Wires leave a robot joint through a turning tube on its axis. Just beyond the tube's end they must be held still, so that their twist stays in the tube and off the plugs.
- A split rubber grommet grips the wires on the axis. Its groove is Ø25 and its lips Ø28.
- Support: six M3 posts at radius 62, every 60° from 30°. Further posts screw down on top and clamp the part.
- The tube ends 2.9 mm below the posts' top face and turns a full turn each way.
- Below lies a drive board; its plugs and leads need to be reached from above.
- Free space: within 70 mm of the axis, save for a brake solenoid at radius 57, 120°. It measures 12 mm radially and 14.5 mm across, and rises up to 9 mm above the posts' top face.
- Pull on the wires: 20 N at most, along the axis.
- Dry, inside a closed cap.
- Ten thousand are needed each year.

The load is small, the fitter must see past the part and the solenoid must pass through it, so I make a spider instead of a disc. The arms on either side clear the solenoid by 14 mm. It is stamped from 1.52 mm 5052-H32, flat, with no bends.

The hub is 51 mm across with a Ø25 hole for the grommet. Six arms taper outward to rounded ends with 3.4 mm holes over the posts. The ends stop 66.3 mm from the axis, inside the 70 mm allowed.

With 20 N on the axis each arm takes 3.3 N. At the hub's edge, 36.5 mm from the post, that is 122 Nmm on a section 17.4 mm wide, or 18 MPa. The wide root is there for stiffness. Fillets of 4 mm join arms and hub. Two rings of 1.6 mm arc slots lie in the hub, starting 16 mm from the axis and so clear of the grommet's lips. Where they overlap they leave six strips 2.4 mm wide; 3.3 N over 6.6 mm puts about 24 MPa on each.

The model, in FreeCAD:

```python
"""Large wire guide."""

import math
import FreeCAD as App
import Part
from FreeCAD import Vector

CLEARANCE = {2: 2.5, 3: 3.4, 4: 4.5, 5: 5.5, 6: 6.6, 8: 8.5, 12: 12.5}
GUIDE = 1.52
POST_THREAD = 3
GUIDE_ARM = 16
GUIDE_SLOT = 1.6

cap_screws = 6
tube_bore = 21
post = 62  # radius of the standoffs and cap screws
posts = [360 * (k + 0.5) / cap_screws for k in range(cap_screws)]


def polar(radius, degrees, z=0.0):
    return Vector(radius * math.cos(math.radians(degrees)), radius * math.sin(math.radians(degrees)), z)


def spaced(count, start=0.0):
    return [start + 360 * k / count for k in range(count)]


def upright(shape):
    return [e for e in shape.Edges if e.BoundBox.ZLength > GUIDE / 2]


def slot(radius, start, end):
    """An arc slot with round ends, centred on the radius."""
    r = GUIDE_SLOT / 2
    middle = (start + end) / 2
    outer, inner = radius + r, radius - r
    arcs = [
        Part.Arc(polar(outer, start), polar(outer, middle), polar(outer, end)),
        Part.Arc(polar(outer, end), polar(radius, end) + polar(r, end + 90), polar(inner, end)),
        Part.Arc(polar(inner, end), polar(inner, middle), polar(inner, start)),
        Part.Arc(polar(inner, start), polar(radius, start) + polar(r, start - 90), polar(outer, start)),
    ]
    return Part.Face(Part.Wire([a.toShape() for a in arcs])).extrude(Vector(0, 0, GUIDE))


def make_wire_guide():
    bore, eye = tube_bore / 2, 4.3
    up = Vector(0, 0, 1)

    points = [
        Vector(bore + 5, -GUIDE_ARM / 2 - 2, 0),
        Vector(post + eye, -eye + 0.8, 0),
        Vector(post + eye, eye - 0.8, 0),
        Vector(bore + 5, GUIDE_ARM / 2 + 2, 0),
    ]
    arm = Part.Face(Part.makePolygon(points + points[:1])).extrude(Vector(0, 0, GUIDE))
    arm = arm.makeFillet(eye - 0.5, [e for e in upright(arm) if e.CenterOfMass.x > post])

    # The disc's seam lies inside the first arm
    disc = Part.makeCylinder(bore + 15, GUIDE).rotated(Vector(0, 0, 0), up, posts[0])
    guide = disc.multiFuse([arm.rotated(Vector(0, 0, 0), up, a) for a in posts]).removeSplitter()
    corners = [e for e in upright(guide)
               if abs(math.hypot(e.CenterOfMass.x, e.CenterOfMass.y) - bore - 15) < 0.01]
    guide = guide.makeFillet(4, corners)

    cuts = [Part.makeCylinder(bore + 2, GUIDE)]
    for a in spaced(3, posts[0]):
        cuts.append(slot(bore + 6.5, a - 45, a + 45))
        cuts.append(slot(bore + 10.5, a + 30, a + 90))
    for a in posts:
        cuts.append(Part.makeCylinder(CLEARANCE[POST_THREAD] / 2, GUIDE, polar(post, a)))
    return guide.cut(cuts)


result = make_wire_guide()
Part.show(result)
```
